- The moving plug of a glass valve for toluene, dichloromethane and ethanol, without grease.
- Datum: the lower edge of the seat, on the axis; up is positive.
- Seat: 90° cone, opening from 2.5 mm at 0 to the barrel's 7.5 mm bore. The barrel's rim is at +27.
- Gas enters through the barrel's side between +6.5 and +14.5, and must pass round the plug more freely than through the 2.5 mm bore.
- Bonnet: plate from +27 to +29.5 with a 6.2 mm hole. It must stop the plug after 3.75 mm of lift.
- Knob: 6.1 mm pocket, roof at +44 when shut; a 2 mm cross pin 3 mm below the roof turns and lifts the plug.
- Bought O-ring, 5 x 1.5, seals above the gas inlet at every lift.
- Thrust: 90 N, or 150 N with a greased knob thread.
- Autoclaved open at 121 °C; 3,000 a year.

PTFE resists all three solvents and yields enough to seal on glass. It can't be injection moulded, so the spindle is turned from rod, with nose, land and groove cut in one chucking to keep them true.

The 90° nose runs from 1.6 to 4.4 mm and bears on 10.3 mm² of the seat: about 9 MPa at 90 N. It is 0.05 mm long for the seat, to press in.

The 6 mm stem leaves a 16 mm² ring for the gas, three times the bore's area. The 7.42 mm land runs with 0.04 mm a side and centres the O-ring, whose 5.1 x 2.2 mm groove gives 19% squeeze. The land's top also meets the bonnet's plate after 3.75 mm. A ramp below it helps the O-ring on.

The 4.4 mm wide end of the nose cone is the weakest section: 5.9 MPa at 90 N but 10 MPa at 150 N, where PTFE creeps, so the knob's thread should stay dry. At 121 °C the land just fills the bore and mustn't be turned.

CAD program (CadQuery, mm):

```python
"""Spindle, tip down; z = 0 is its tip, 0.5 mm below the seat's lower edge when shut.

BARREL_TOP, SEAT_Z and KNOB_Z count from the bottom of the flask, CEILING_Z from the knob's lower edge.
"""

import math

import cadquery as cq

BARREL_TOP = 96
SEAT_Z = 69
SEAT_BORE = 2.5
KNOB_Z = 96.2
CEILING_Z = 16.8
PIN_D = 2
PIN_DROP = 3
STEM_D = 6
TIP_D, NOSE_D, NOSE_L, NOSE_R = 1.6, 4.4, 5.5, 20
SQUEEZE = 0.05  # what the nose yields when shut finger-tight, and so its interference in the seat
LIFT = 3.75  # two and a half turns from shut to the stop
TIP_Z = SEAT_Z - (SEAT_BORE - TIP_D) / 2 - SQUEEZE
SPINDLE_L, HEAD_LEAD = KNOB_Z + CEILING_Z - TIP_Z, 0.5
LAND_D, LAND_L, LAND_RAMP = 7.42, 5.6, 1.2  # a running fit that centres the seal in the barrel
LAND_END = BARREL_TOP - LIFT - TIP_Z
GROOVE_D = 5.1
GROOVE_W = 2.2
GROOVE_Z = LAND_END - LAND_L / 2


def spindle_outside():
    stem_r, land_r, land_start = STEM_D / 2, LAND_D / 2, LAND_END - LAND_L
    nose_r, nose_z = NOSE_D / 2, (NOSE_D - TIP_D) / 2
    # The nose runs into the stem through an arc of NOSE_R
    slope = math.atan2(stem_r - nose_r, NOSE_L - nose_z)
    setback = NOSE_R * math.tan(slope / 2)
    return (
        cq.Workplane("XZ")
        .moveTo(0, 0)
        .lineTo(TIP_D / 2, 0)  # nose
        .lineTo(nose_r, nose_z)
        .lineTo(stem_r - setback * math.sin(slope), NOSE_L - setback * math.cos(slope))
        .tangentArcPoint((stem_r, NOSE_L + setback), relative=False)
        .lineTo(stem_r, land_start - LAND_RAMP)  # land
        .lineTo(land_r, land_start)
        .lineTo(land_r, LAND_END)
        .lineTo(stem_r, LAND_END)
        .lineTo(stem_r, SPINDLE_L - HEAD_LEAD)  # head
        .lineTo(stem_r - HEAD_LEAD, SPINDLE_L)
        .lineTo(0, SPINDLE_L)
        .close()
    )


spindle = spindle_outside().revolve(360, (0, 0, 0), (0, 1, 0))

# Groove for the O-ring and hole for the pin
groove = (
    cq.Workplane("XY", origin=(0, 0, GROOVE_Z - GROOVE_W / 2))
    .circle(LAND_D)
    .circle(GROOVE_D / 2)
    .extrude(GROOVE_W)
)
pin_hole = (
    cq.Workplane("XZ", origin=(0, 0, SPINDLE_L - PIN_DROP))
    .circle(PIN_D / 2)
    .extrude(STEM_D, both=True)
)

result = spindle.cut(groove).cut(pin_hole)
```
